- Takes the scuffs and weld spatter that would reach the painted cast face below and behind a robot's shoulder joint.
- Datum: swing axis and floor; x forward, z up. The face is flat and upright, and has M6 threads at (60, 570), (150, 400) and (262, 400).
- Cover as much as possible between x = 0 and 290, z = 360 and 610.
- Keep clear of the arm's hub, 370 mm in diameter about (325, 650). Its face runs only 6 mm in front of the cast face.
- A buffer lug begins at x = 299, near z = 404. A cable riser 110 mm in diameter stands at x = 0, up to z = 412.
- No load beyond knocks. Our tumbler takes pieces up to 300 mm.
- 1,500 a year.

A flat plate is enough: 3 mm S355, laser-cut, rounded at its edges in a brush machine for flat sheet, and powder-coated black. It needs no bend. It lies within 296 x 256 mm, but is 385 mm long from corner to corner, which is too long for the 300 mm tumbler.

The neighbours draw the outline. The upper front edge is hollowed on a 120 mm radius and stays about 7 mm outside the arm's hub at the nearest. The front edge stops at x = 292, 7 mm short of the buffer lug. At the lower rear the plate is cut back to a slanting edge from (60, 480) to (92, 356), which leaves the cable riser free.

Three 6.6 mm holes match the threads. They are spread wide, one high at the rear and two low, so that the plate lies flat without more screws.

The model, in build123d:

```python
"""Shoulder shield, drawn lying flat: its x and y are the robot's x and z, and its back, at z = 0, goes against the cast face."""

import math
from types import SimpleNamespace
from build123d import *

O, X, Y, Z = Vector(), Vector(1, 0, 0), Vector(0, 1, 0), Vector(0, 0, 1)
SHEET, THICK = 3, 5  # covers and brackets, and those that are tapped or reach far
BENDING = {SHEET: (3, 0.38), THICK: (7.5, 0.43)}  # inner radius and k factor
CLEARANCE = {3: 3.4, 4: 4.5, 5: 5.5, 6: 6.6, 8: 9, 10: 11, 12: 13.5, 16: 17.5, 20: 22}


def plane(at, way, across=None):
    """The plane through a point that looks along way."""
    return Plane(Vector(at), across or (Y if abs(Vector(way).X) > 0.99 else X), way)


def contour(corners):
    """A face through (x, y) or (x, y, radius) corners."""
    marks = []
    for a, b, c in zip([corners[-1], *corners], corners, [*corners[1:], corners[0]]):
        here = Vector(*b[:2])
        u, v = (Vector(*a[:2]) - here).normalized(), (Vector(*c[:2]) - here).normalized()
        half = math.radians(u.get_angle(v)) / 2
        r = b[2] if len(b) > 2 else 0
        marks.append([here + u * r / math.tan(half), here + (u + v).normalized() * (r / math.sin(half) - r), here + v * r / math.tan(half)] if r else [here])
    edges = []
    for mark, following in zip(marks, [*marks[1:], marks[0]]):
        if len(mark) > 1:
            edges.append(Edge.make_three_point_arc(*mark))
        edges.append(Edge.make_line(mark[-1], following[0]))
    face = Face(Wire(edges))
    return face if face.normal_at().Z > 0 else -face


def rod(at, way, d, length):
    return Solid.make_cylinder(d / 2, length, plane(at, way))


def prism(face, at, way, length, across=None):
    return Solid.extrude(plane(at, way, across) * face, Vector(way) * length)


FEATURES = []


def note(kind, **sizes):
    FEATURES.append(SimpleNamespace(kind=kind, **sizes))


def folded(outline, round_holes=(), bends=(), threads=(), windows=(), thickness=SHEET):
    """A piece of sheet from its flat pattern. A bend (from, to, angle) folds what lies left of its line; outer bends come first."""
    note("sheet", outline=outline, holes=round_holes, bends=bends, threads=threads, windows=windows, thickness=thickness)
    face = contour(outline) if isinstance(outline, list) else Face(Wire.make_circle(outline / 2))
    drills = [rod((x, y, 0), Z, d, thickness) for x, y, d in [*round_holes, *threads]] + [prism(contour(w), O, Z, thickness) for w in windows]
    solid = prism(face, O, Z, thickness)
    solid = solid.cut(*drills) if drills else solid
    for a, b, angle in bends:
        along, (radius, k) = (Vector(b) - Vector(a)).normalized(), BENDING[thickness]
        across, allowance = Z.cross(along), math.radians(abs(angle)) * (radius + k * thickness)
        start = Vector(a) - across * allowance / 2
        fixed = solid.split(Plane(start, z_dir=across), Keep.BOTTOM)
        flange = solid.split(Plane(start + across * allowance, z_dir=across), Keep.TOP)
        hinge = Axis(start + Z * (thickness + radius if angle > 0 else -radius), along * math.copysign(1, angle))
        knee = [Solid.revolve(f, abs(angle), hinge) for f in fixed.faces() if abs((f.center() - start).dot(across)) < 1e-4]
        solid = fixed.fuse(*knee, flange.translate(-across * allowance).rotate(hinge, abs(angle))).clean()
    add(solid)


UPRIGHT_FACE = -8
SHIELD_SCREWS = [Vector(x, UPRIGHT_FACE, z) for x, z in ((60, 570), (150, 400), (262, 400))]


def drilled(points, axes, m):
    return [(getattr(p, axes[0]), getattr(p, axes[1]), CLEARANCE[m]) for p in points]


def sheet_piece(*pattern, **more):
    with BuildPart() as piece:
        folded(*pattern, **more)
    return piece.part


result = sheet_piece([(-4, 612, 8), (-4, 510, 12), (60, 480, 20), (92, 356, 8), (292, 356, 8), (292, 452, 8), (184, 506, 120), (124, 612, 8)], drilled(SHIELD_SCREWS, 'XZ', 6))
```
